Each pool robot has two side housings, 60,000 a year, which close the body's upper sides and pass the handle's lift to the chassis: 125 N upward each. From floor and centre, the chassis wall stands at x 155, up to z 172 in the middle, with 8.3 mm holes at y ±42, z 163 and screw bosses at y ±113, z 156, faced at x 147; a clear track guard fills an outline of 47 mm radius round y 0, z 127 and 33.5 mm round y ±68, z 117. The handle's 14 mm pin, with an 18 mm head inside, shifts 39 mm either way along y at z 206, held by a sprung comb plate at x 143 to 145.5 that a finger presses down 7 mm; two covers close against the housing's front and rear edges, a fixed outlet cover meets its inner edge at x 55.6, where on one side of the robot the cable's boot stands with a 20 mm neck at x 59, y 0, the pump must draw no water past it, and it lies in full sun.

Sun and a visible surface call for ASA. The housing is moulded between two plates drawn along x, so slot, pegs, bosses and latch walls all point that way.

The wall is 2.5 mm. The pin runs in a slot of 92.6 × 14.6 mm, and at 125 N it bears on the slot's straight edge along a line 2.5 mm long, with 125/2.5 = 50 N/mm. For an acetal pin of 7 mm radius on ASA, with a joint modulus of about 1,440 MPa, the pressure peaks at √(50 × 1,440/(π × 7)) = 57 MPa; ASA begins to yield under such a line at about 1.7 × 45 = 76 MPa, so the edge holds. Two hollow 8 mm pegs pass the load to the chassis, so the two screws only hold the housing on. With the pin at one end of its slot, the nearer peg takes 125 × 81/84 = 121 N. The screws sit where the covers hide them.

Leaks are stopped in three places. Walls round the comb make a case that a keeper plate shuts, or the pump would draw through the slot. A bead follows the guard's outline and meets the chassis wall, except at the top: the wall ends at z 172, but the bead crosses over the guard at z 174.3 to 176.4, so over y ±15 it seals on nothing, and through the 2.6 mm between the wall's edge and the latch case's floor the pump would draw water in round the guard. So the case's floor has a rib there, y ±20 and x 153 to 155, from z 174.6 down to 172.2, which leaves 0.2 mm over the wall's edge, where a trickle still passes. At 2 mm it is thinner than the housing's wall, but over the last 6 mm at each end it lies against that wall, 5.2 mm thick in all, and may leave a small sink mark outside; it is added after the guard's opening is cut, and outside the bead it runs on to the housing's wall at x 155.7, as a 0.7 mm gap there would be an undercut. A stepped lap, 6 mm wide, lies under the covers' edges and is cut back where the filters pass.

The part in build123d (millimetres):

```python
"""Side housing."""

from functools import cache
from math import acos, atan2, cos, degrees, dist, hypot, radians, sin, sqrt, tan
from build123d import *

DRAFT = 0.6
WALL = 2.5
PLAY = 0.3
PILOT = {2.9: 2.3, 3.5: 2.7, 4.2: 3.3}  # cored holes for thread-forming screws
CLEAR = {2.9: 3.2, 3.5: 3.9, 4.2: 4.6}
BOSS = {2.9: 6.5, 3.5: 7.5, 4.2: 9}
HEAD_ROOM = 8.8
PULLEY_Z = 127
ROLLER_Y = 68
ROLLER_Z = 117
TUB_X = 155
TUB_TOP = 172
TUB_WALL = 3
RAIL_TOP = 68
INLET = (45, -89)
HOUSING_SCREW, HOUSING_SEAT_X, HOUSING_PEG, PEG_D = (113, 156), 147, (42, 163), 8
LOBE_R, SIDE_LOBE_R, LOBE_FOOT_Z, LOBE_LIP = 47, 33.5, 91, 2.5  # the track's lugs pass under the guard's foot
ARCHES = {
    0: ([(0, 245), (45, 244), (88, 240), (135, 216), (167, 177), (191, 140)], 0),
    37: ([(0, 245), (45, 244), (88, 239.5), (135, 215.5), (166.5, 176.5), (190, 139)], -0.15),
    55: ([(0, 254), (45, 252), (91, 245), (138, 218), (167, 177), (189, 138.5)], -0.15),
    90: ([(0, 251), (44, 249), (89, 241), (135, 214), (164, 174), (185, 135.5)], 0.1),
    124: ([(0, 245), (43, 243.5), (86, 236), (129, 208), (158, 168), (179, 130)], 0.4),
    145: ([(0, 233), (41, 232), (78, 222), (115, 191), (141, 154), (160, 119)], 0.7),
    161: ([(0, 209), (36, 206), (68, 198), (102, 167), (123, 136), (138, 108)], 0.85),
}
BROW = (5, 3)
HOUSING_X = (55.6, 158.2)
HINGE_Y = 140
TIP_ROUND = 6.5
LAP, LAP_FOOT_Z, LIP_Z = 6, 111, (91.1, 93.1)
COVER_SEAM = [(44.5, 275), (44.5, 241.5, 4), (60, 234, 12), (61, 163, 10), (100, 162, 25), (134, 109, 6)]
CABLE_X = 59
BOOT_NECK_R = 10
PIVOT_Y = 39
PIVOT_Z = 206
PIN_D = 14
BRACKET_X, BRACKET_Y, BRACKET_Z, BUTTON_Y, BUTTON_Z, COMB_DROP = 159, 57, (192, 234), 17, (226, 237), 7
COMB_X = (143, 145.5, 155.3)
COMB_SCREW = (42, 183)
SPRING_Z = (176.5, 193)
SPRING_D = 7
CASE_HALF = 48.7
CASE_TOP = 215.6
FILTER_HALF = 122
FILTER_DEPTH = 21
PANEL_DEEP = 7


def slope(length, draft=DRAFT):
    return abs(length) * tan(radians(draft))


def polar(r, angle, centre=(0, 0)):
    return centre[0] + r * cos(radians(angle)), centre[1] + r * sin(radians(angle))


def box(u0, u1, v0, v1, r=0):
    return [(u0, v0, r), (u1, v0, r), (u1, v1, r), (u0, v1, r)]


def centred(u, v, half_u, half_v, r=0):
    return box(u - half_u, u + half_u, v - half_v, v + half_v, r)


def flipped(corners, side=-1):
    return [(side * u, *rest) for u, *rest in corners]


def symmetric(half):
    return [*half, *flipped([c for c in half if c[0]])[::-1]]


def contour(corners, grow=0):
    """Lines and arcs round corners (u, v, radius), set out by grow."""
    points = [Vector(*c[:2]) for c in corners]
    turn = 1 if sum(a.cross(b).Z for a, b in zip(points, points[1:] + points[:1])) > 0 else -1
    bends = []
    for k, corner in enumerate(corners):
        into, out = (points[k] - points[k - 1]).normalized(), (points[(k + 1) % len(points)] - points[k]).normalized()
        normals = Vector(into.Y + out.Y, -into.X - out.X) * turn
        point = points[k] + normals * (grow / (1 + into.dot(out)))
        if len(corner) < 3 or not corner[2]:
            bends.append([point])
            continue
        r = max(corner[2] + (grow if into.cross(out).Z * turn > 0 else -grow), 0.25)
        half = acos(into.dot(out)) / 2
        bends.append([point - into * r * tan(half), point + (out - into).normalized() * r * (1 / cos(half) - 1), point + out * r * tan(half)])
    runs = [run for a, b in zip(bends, bends[1:] + bends[:1]) for run in (a, [a[-1], b[0]]) if len(run) > 1]
    return [[(p.X, p.Y) for p in run] for run in runs]


def wraps(circles, grow=0):
    """Centre, radius, first angle and sweep of a band on each circle (u, v, r); it leaves those with r < 0 outside."""
    leave = [degrees(atan2(b[1] - a[1], b[0] - a[0]) - acos((a[2] - b[2]) / dist(a[:2], b[:2]))) for a, b in zip(circles, circles[1:] + circles[:1])]
    return [(c[:2], c[2] + grow, leave[k - 1], (leave[k] - leave[k - 1]) % 360 - 360 * (c[2] < 0)) for k, c in enumerate(circles)]


def band(circles, grow=0):
    arcs = [[polar(r, first + sweep * t, centre) for t in (0, 0.5, 1)] for centre, r, first, sweep in wraps(circles, grow)]
    return [run for a, b in zip(arcs, arcs[1:] + arcs[:1]) for run in (a, [a[-1], b[0]])]


def point(axis, u, v, w):
    return Vector({"x": (w, u, v), "y": (u, w, v), "z": (u, v, w)}[axis])


def lofted(axis, *levels):
    """A solid along an axis, ruled between outlines: each level is (outline, place on the axis)."""
    edge = lambda run: Edge.make_line(*run) if len(run) == 2 else Edge.make_three_point_arc(*run)
    rings = [[[point(axis, *p, w) for p in run] for run in outline] for outline, w in levels]
    faces = [Face(Wire([edge(run) for run in ring])) for ring in (rings[0], rings[-1])]
    for lower, upper in zip(rings, rings[1:]):
        for a, b in zip(lower, upper):
            if len(a) == 2 and abs((a[1] - a[0]).cross(b[0] - a[0]).normalized().dot(b[1] - a[0])) < 1e-8:
                faces.append(Face(Wire.make_polygon([*a, *b[::-1]])))
            else:
                faces.append(Shell.make_loft([Wire([edge(a)]), Wire([edge(b)])], ruled=True).face())
    return Solid(Shell(faces))


def stepped(axis, corners, *levels):
    """One outline, set out by a size at each level: (grow, place on the axis)."""
    return lofted(axis, *[(contour(corners, grow), w) for grow, w in levels])


def pad(axis, corners, root, tip, draft=DRAFT, grow=0):
    """An extrusion that narrows from root to tip."""
    return stepped(axis, corners, (grow, root), (grow - slope(tip - root, draft), tip))


def slab(axis, corners, root, tip, grow=0):
    return pad(axis, corners, root, tip, 0, grow)


def turned(profile, axis="z", at=(0, 0)):
    """A profile of (radius, place on the axis), revolved."""
    face = Face(Wire.make_polygon([point(axis, at[0] + r, at[1], w) for r, w in profile]))
    return Solid.revolve(face, 360, Axis(point(axis, *at, 0), point(axis, 0, 0, 1)))


def peg(axis, at, d, root, tip, draft=DRAFT, chamfer=0):
    """A boss or core pin that narrows from root to tip."""
    r, back = d / 2 - slope(tip - root, draft), chamfer if root > tip else -chamfer
    end = [(r, tip + back), (r - chamfer, tip)] if chamfer else [(r, tip)]
    return turned([(0, root), (d / 2, root), *end, (0, tip)], axis, at)


def hole(axis, at, d, start, end):
    return peg(axis, at, d, start, end, 0)


def ring(inner_r, outer_r, root, tip, axis="z", at=(0, 0), draft=DRAFT):
    s = slope(tip - root, draft)
    return turned([(inner_r, root), (outer_r, root), (outer_r - s, tip), (inner_r + s, tip)], axis, at)


def pilot(axis, at, screw, mouth, floor):
    """The cored hole of a thread-forming screw, with its lead-in."""
    r, way = PILOT[screw] / 2 + 0.05, 1 if floor > mouth else -1
    return turned([(0, mouth), (r + 0.4, mouth), (r, mouth + 0.5 * way), (r - slope(floor - mouth, 0.52), floor), (0, floor)], axis, at)


def handed(*solids, plane=Plane.YZ):
    return [copy for solid in solids for copy in (solid, solid.mirror(plane))]


def common(first, *others):
    for other in others:
        first = Compound(first.intersect(other).solids())
    return first


def join(*features):
    add(list(features), clean=False)


def cut(*features):
    add(list(features), clean=False, mode=Mode.SUBTRACT)


def trim(feature):
    add(feature, mode=Mode.INTERSECT)


def arch(x, inset, brow):
    points, lean = ARCHES[abs(x)]
    full = [Vector(0, y, z) for y, z in flipped(points[:0:-1]) + points]
    ways = [(full[min(k + 1, len(full) - 1)] - full[max(k - 1, 0)]).normalized() for k in range(len(full))]
    across = Vector(x - inset * lean * (1 if x > 0 else -1), 0, 0)
    crown = [p + across + Vector(0, w.Z, -w.Y) * inset * sqrt(1 - lean**2) for p, w in zip(full, ways)]
    y, z = crown[-1].Y, crown[-1].Z
    skirt = [(y + BROW[0], z - BROW[1]), (y + BROW[0] + 8, 60 - inset)] if brow else [(y + 8, 60 - inset)]
    lower = [crown[-1], *[across + Vector(0, y, z) for y, z in skirt + flipped(skirt)[::-1]], crown[0]]
    return Wire([Edge.make_spline(crown, parameters=list(range(len(crown)))), *[Edge.make_line(a, b) for a, b in zip(lower, lower[1:])]])


@cache
def skin(inset=0, brow=True, whole=True):
    """The body that covers and housings are cut from: latch channel, its flanks, crown and shoulders, with creases between."""
    right = [(37, 55), (55, 90, 124), (124, 145, 161)]
    spans = [*[tuple(-x for x in span[::-1]) for span in right[::-1]], (-37, 0, 37), *right] if whole else right
    faces = [f for span in spans for f in Solid.make_loft([arch(x, inset, brow) for x in span]).faces() if f.bounding_box(optimal=False).size.X > 1]
    return Solid(Shell([*faces, Face(arch(spans[0][0], inset, brow)), Face(arch(spans[-1][-1], inset, brow))]))


def lobes():
    """The circles that the pulley guard runs round, with a small one in each valley."""
    span, valley = hypot(ROLLER_Y, PULLEY_Z - ROLLER_Z), 4
    a, b = LOBE_R + valley + 0.1, SIDE_LOBE_R + valley + 0.1
    angle = degrees(acos((a * a + span * span - b * b) / (2 * a * span)) - atan2(PULLEY_Z - ROLLER_Z, ROLLER_Y))
    right = [(ROLLER_Y + SIDE_LOBE_R - 8, 58, 8), (ROLLER_Y, ROLLER_Z, SIDE_LOBE_R), (*polar(a, angle, (0, PULLEY_Z)), -valley)]
    return [*right, (0, PULLEY_Z, LOBE_R), *flipped(right)[::-1]]


def bracket(inset=0):
    corners = symmetric([(BRACKET_Y - 2, BRACKET_Z[0], 10), (BRACKET_Y, BRACKET_Z[1], 13)])
    return pad("x", corners, BRACKET_X - inset, 126, -DRAFT, -inset)


def housing_body(inset=0):
    return common(skin(inset, False, False), slab("x", box(-200, 200, 40, 280), 50, HOUSING_X[1] - inset)).fuse(bracket(inset))


def housing_outline(grow=0):
    foot = (HINGE_Y - TIP_ROUND, RAIL_TOP + 1, 2)
    return pad("x", symmetric([foot, *COVER_SEAM[::-1]]), HOUSING_X[0] + 0.2, 170, grow=grow + 0.3)


def housing_lap():
    """The step that lies under the covers' edges."""
    return common(housing_outline(LAP), pad("x", box(-200, 200, LAP_FOOT_Z, 290), 170, 50))


def filter_ways():
    """Where the lap is cut back for the filters to pass."""
    return handed(pad("x", box(-INLET[1] - FILTER_DEPTH - PANEL_DEEP - 1.5, 90, 215, 270), 50, FILTER_HALF + 1.5), plane=Plane.XZ)


def button_pocket():
    return pad("x", box(-BUTTON_Y, BUTTON_Y, BUTTON_Z[0], 250, 1), COMB_X[0] - 0.4, 165, -DRAFT, 0.4)


def latch_case():
    """Walls round the latch; the keeper shuts them, so that the pump draws no water through the slot."""
    root, face, clear = BRACKET_X - 2, COMB_X[0] - PLAY, COMB_X[1] + 0.4
    floor = BUTTON_Z[0] - COMB_DROP - 0.4
    walls = pad("x", box(-CASE_HALF - 2.3, CASE_HALF + 2.3, SPRING_Z[0] - 1.9, floor), root, face)
    inside = pad("x", box(-CASE_HALF, CASE_HALF, SPRING_Z[0], CASE_TOP), root + 0.5, face - 1, -DRAFT)
    notches = [pad("x", outline, clear, face - 1, -DRAFT) for outline in (box(-BUTTON_Y - 0.5, BUTTON_Y + 0.5, 210, 225), box(-CASE_HALF - 0.3, CASE_HALF + 0.3, 170, 180))]
    cheek = common(pad("x", box(BUTTON_Y + 0.7, BUTTON_Y + 2.7, floor - 1, 236), root, face), bracket(1))
    seat = pad("x", box(SPRING_D / 2 + 0.4, SPRING_D / 2 + 2.2, SPRING_Z[0] - 1, SPRING_Z[0] + 4), root, clear + 0.3)
    return walls.cut(inside, *notches), *handed(cheek, seat, plane=Plane.XZ)


@cache
def make_side_housing():
    inner_x, slot_r, pocket_x = HOUSING_X[1] - WALL, PIN_D / 2 + PLAY, BRACKET_X - 7
    ribs = [pad("x", box(BUTTON_Y + 6.5 + 6.4 * k, BUTTON_Y + 11.1 + 6.4 * k, PIVOT_Z + 12.5, BRACKET_Z[1]), BRACKET_X + 1, pocket_x) for k in range(5)]
    face = pad("x", symmetric([(BRACKET_Y - 2, BRACKET_Z[0], 10), (BRACKET_Y, BRACKET_Z[1], 13)]), BRACKET_X + 2, 140, grow=-WALL - 0.3)
    foot = box(ROLLER_Y, ROLLER_Y + SIDE_LOBE_R + LOBE_LIP + PLAY, LOBE_FOOT_Z - PLAY, LOBE_FOOT_Z + WALL + PLAY)
    with BuildPart() as housing:
        join(housing_body(), pad("x", box(-BUTTON_Y - 4, BUTTON_Y + 4, 229, BUTTON_Z[1] + 0.5, 2), 128, BRACKET_X - 0.2))
        cut(housing_body(WALL).cut(pad("x", box(-200, 200, LAP_FOOT_Z, 290), 170, 50).cut(housing_outline(-WALL - PLAY))), housing_body(2 * WALL))
        trim(housing_outline().fuse(common(housing_lap().cut(*filter_ways()), housing_body(WALL + 0.2))))
        join(*handed(common(peg("x", HOUSING_SCREW, 13.5, inner_x - 0.4, HOUSING_SEAT_X), housing_body(WALL + 0.5)), plane=Plane.XZ))  # the covers hide these screws
        cut(*handed(peg("x", HOUSING_SCREW, HEAD_ROOM, inner_x, HOUSING_SEAT_X + WALL), hole("x", HOUSING_SCREW, CLEAR[4.2], HOUSING_SEAT_X, inner_x), plane=Plane.XZ))
        join(common(lofted("x", (band(lobes(), 2.4), inner_x + 0.5), (band(lobes(), 2.3), TUB_X)), slab("x", box(-110, 110, LIP_Z[0], 190), 150, 160)))  # this bead seals on the chassis, except at the top, where the chassis wall is too low and a rib takes over
        join(*handed(common(pad("x", box(BUTTON_Y + 4.3, 60, PIVOT_Z + 10, 240), BRACKET_X - 1, pocket_x - WALL), bracket(1)), plane=Plane.XZ))
        join(*latch_case())
        join(*handed(ring(PEG_D / 2 - 2, PEG_D / 2, inner_x + 0.5, TUB_X - TUB_WALL - 0.5, "x", HOUSING_PEG), plane=Plane.XZ))  # the chassis hangs on these pegs
        cut(*handed(*[common(rib, face) for rib in ribs], plane=Plane.XZ))
        cut(button_pocket())
        cut(slab("x", centred(0, PIVOT_Z, PIVOT_Y + slot_r, slot_r, slot_r - 0.1), 150, 165))
        cut(*[slab("x", centred(y, 179.2, 3, 2.3), 150, 165) for y in (-22, 22)])
        cut(lofted("x", (band(lobes(), PLAY), 150), (band(lobes(), PLAY), 165)), *handed(slab("x", foot, 150, 165), plane=Plane.XZ))
        join(pad("x", box(-20, 20, TUB_TOP + 0.2, SPRING_Z[0] - 1), inner_x + 0.5, TUB_X - 2).cut(hole("x", (0, PULLEY_Z), 2 * LOBE_R + 2, TUB_X, 160)))  # this rib narrows the gap over the chassis wall's edge to 0.2 mm
        cut(hole("z", (CABLE_X, 0), 2 * BOOT_NECK_R, 240, 270), slab("z", centred(CABLE_X - 10, 0, 10, BOOT_NECK_R), 240, 270))
        join(*handed(peg("x", COMB_SCREW, BOSS[2.9], inner_x + 0.5, COMB_X[0] - PLAY), plane=Plane.XZ))
        cut(*handed(pilot("x", COMB_SCREW, 2.9, COMB_X[0] - PLAY, inner_x + 0.3), plane=Plane.XZ))
    return housing.part


result = make_side_housing()
```
